The lowest floor of a ward robot's chassis ties its four wheel units together. Measured from the robot's centre, each unit lies on a diagonal: two guide rods end under the plate at 174 mm out and 47 mm to either side, their guide is held at 82 mm to either side, a 27 mm spring rises through the plate at 174 mm, and the wheel, 152 mm across and 34 wide, is centred 210 mm out with its axle 44 mm below the plate and 8 mm of travel up to stops that meet the plate 27 mm to either side. On top stand four posts at (±95, ±95) and, 165 mm out on the main axes, four motor drivers with two M3 screws 76 mm apart; their cables pass down here. Below hang eight tip-guard posts, 216 mm out and 10° to each side of those axes, any of which may push up with an estimated 930 N. Sensors leave a 490 mm circle free. Fifty are needed a year.

Everything here bolts to one flat level, so the part is a flat disc: 6 mm aluminium 6061-T6, laser cut, drilled, tapped and anodised. Six millimetres gives the guides' M6 threads a full diameter of engagement. At 470 mm across, the disc keeps 15.7 mm of metal outside the tip-guard posts' holes.

A wheel raised by 8 mm is 134 mm long at the plate's underside, so each well is 142 mm wide, and it runs out through the rim. The spring's slot is 32 mm wide with a round end about the spring's axis, which leaves 2.5 mm all round. It opens into the well, so the laser cuts both as one outline. Four windows of 32 x 56 mm, 106 mm out on the main axes, pass the cables inboard of the drivers.

The part in FreeCAD (millimetres):

```python
"""Base plate. The origin lies on the floor under the robot's centre, so the plate's underside is at z = 120."""

import math
import FreeCAD as App
import Part
from FreeCAD import Vector

plate = 6
track_r = 210
carrier_x = 159
carrier_t = 30
rod_y = 47
guide_hole_y = 82
base_z = 120
base_plate_r = 235
rod_x = carrier_x + carrier_t / 2
skid_post_r = 216
skid_post_angle = 10
post_xy = 95
driver_r, driver_holes, way_r = 165, 76, 106
Z = Vector(0, 0, 1)


def oblong(u, v, length, width, radius):
    """A block as thick as the plate, centred on (u, v), with rounded upright edges."""
    block = Part.makeBox(length, width, plate, Vector(u - length / 2, v - width / 2, base_z))
    upright = [e for e in block.Edges if abs(e.CenterOfMass.z - base_z - plate / 2) < 1e-4]
    return block.makeFillet(radius, upright)


def slot(length, width):
    """A block as thick as the plate, long in x, with round ends."""
    r = width / 2
    s = length / 2 - r
    a, b = Vector(-s, -r, base_z), Vector(s, -r, base_z)
    c, d = Vector(s, r, base_z), Vector(-s, r, base_z)
    edges = [
        Part.LineSegment(a, b).toShape(),
        Part.Arc(b, Vector(s + r, 0, base_z), c).toShape(),
        Part.LineSegment(c, d).toShape(),
        Part.Arc(d, Vector(-s - r, 0, base_z), a).toShape(),
    ]
    return Part.Face(Part.Wire(edges)).extrude(Z * plate)


def holes(d, points):
    return [Part.makeCylinder(d / 2, plate, Vector(x, y, base_z)) for x, y in points]


def polar(r, angle):
    return r * math.cos(math.radians(angle)), r * math.sin(math.radians(angle))


wheel_frames = [45 + 90 * k for k in range(4)]
quarters = [90 * k for k in range(4)]
skid_spots = [polar(skid_post_r, 90 * k + s * skid_post_angle) for k in range(4) for s in (-1, 1)]
posts = [(a * post_xy, b * post_xy) for a, b in ((-1, -1), (1, -1), (1, 1), (-1, 1))]
base_window = slot(56, 32).rotated(Vector(), Z, 90).translated(Vector(way_r, 0, 0))


def make_base_plate():
    base = Part.makeCylinder(base_plate_r, plate, Vector(0, 0, base_z))
    base.rotate(Vector(), Z, wheel_frames[0])  # the seam falls in a wheel opening

    wheel_cuts = [
        oblong(track_r + 30, 0, 100, 142, 6),
        slot(62, 32).translated(Vector(rod_x + 15, 0, 0)),  # for the shock absorber
    ]
    wheel_cuts += holes(5.5, [(rod_x, s * rod_y) for s in (-1, 1)])
    wheel_cuts += holes(6, [(rod_x, s * guide_hole_y) for s in (-1, 1)])

    quarter_cuts = [base_window] + holes(3, [(driver_r, s * driver_holes / 2) for s in (-1, 1)])

    cuts = [c.rotated(Vector(), Z, angle) for angle in wheel_frames for c in wheel_cuts]
    cuts += [c.rotated(Vector(), Z, angle) for angle in quarters for c in quarter_cuts]
    cuts += holes(6.6, posts + skid_spots)
    return base.cut(cuts)


result = make_base_plate()
Part.show(result)
```
